In a 380 V spindle motor, 24 stator slots each hold a bundle of enamelled wire that must not creep out through the slot's mouth or touch the steel there. Radii from the core's axis: the mouth is 2.2 mm wide and opens into the slot at 27.8 mm, and the slot's floor is at 38.5 mm. A 0.25 mm film liner covers floor and sides but leaves the mouth side open; between its walls the slot is 3.6 mm wide at 27.8 mm and widens by 7.5 degrees a side. The core is 100 mm long and the liner stands out 3 mm at each end. The part goes in endways after the wire, then everything is varnished. That makes 48,000 a year.

The wire must be shut in without losing much slot. A solid strip would close the mouth but leave a bare edge where it meets the liner. I fold a U from 0.25 mm polyester film instead, the same film as the liner, so one roll serves both.

The web lies across the slot at the mouth. It is 3.6 mm wide against a 2.2 mm opening, so it overlaps the steel lips by about 0.7 mm a side. The legs run 4 mm down inside the liner, and this lap gives a long path from copper to steel. They follow the 7.5 degree sides, so they lie flat on the liner. The fold corners are rounded 0.5 mm outside.

At 106 mm it is as long as the liner and covers the wire where it leaves the core. The film is cut and folded hot, so the shape stays until the varnish sets.

The part in CadQuery (millimetres):

```python
"""Slot wedge. A U of film that closes the slot; its legs lap inside the liner."""

from math import cos, radians, tan
import cadquery as cq

CORE_L = 100
SLOTS = 24
SLOT_TOP_R = 27.8
SLOT_FLOOR_R = 38.5
TOOTH_W = 3.2
FILM_T, CUFF, WEDGE_LEG, WEDGE_CORNER = 0.25, 3, 4, 0.5


def slot_half(r):
    """Half the width of a stator slot between parallel teeth."""
    return r * tan(radians(180 / SLOTS)) - TOOTH_W / 2 / cos(radians(180 / SLOTS))


def slot_prism(top, floor, inset, top_corner):
    """A length of stator slot on the x axis, from the radius top out to floor, less a lining."""
    side = inset / cos(radians(180 / SLOTS))
    points = [(r, way * (slot_half(r) - side)) for r, way in ((top, -1), (floor, -1), (floor, 1), (top, 1))]
    return (
        cq.Workplane("XY")
        .polyline(points)
        .close()
        .extrude(CORE_L + 2 * CUFF)
        .edges("|Z")
        .edges("<X")
        .fillet(top_corner)
    )


outside = slot_prism(SLOT_TOP_R, SLOT_TOP_R + WEDGE_LEG, FILM_T, WEDGE_CORNER)
# The copper between the wedge's legs
copper = slot_prism(SLOT_TOP_R + FILM_T, SLOT_FLOOR_R, 2 * FILM_T, WEDGE_CORNER - FILM_T)

result = outside.cut(copper)
```
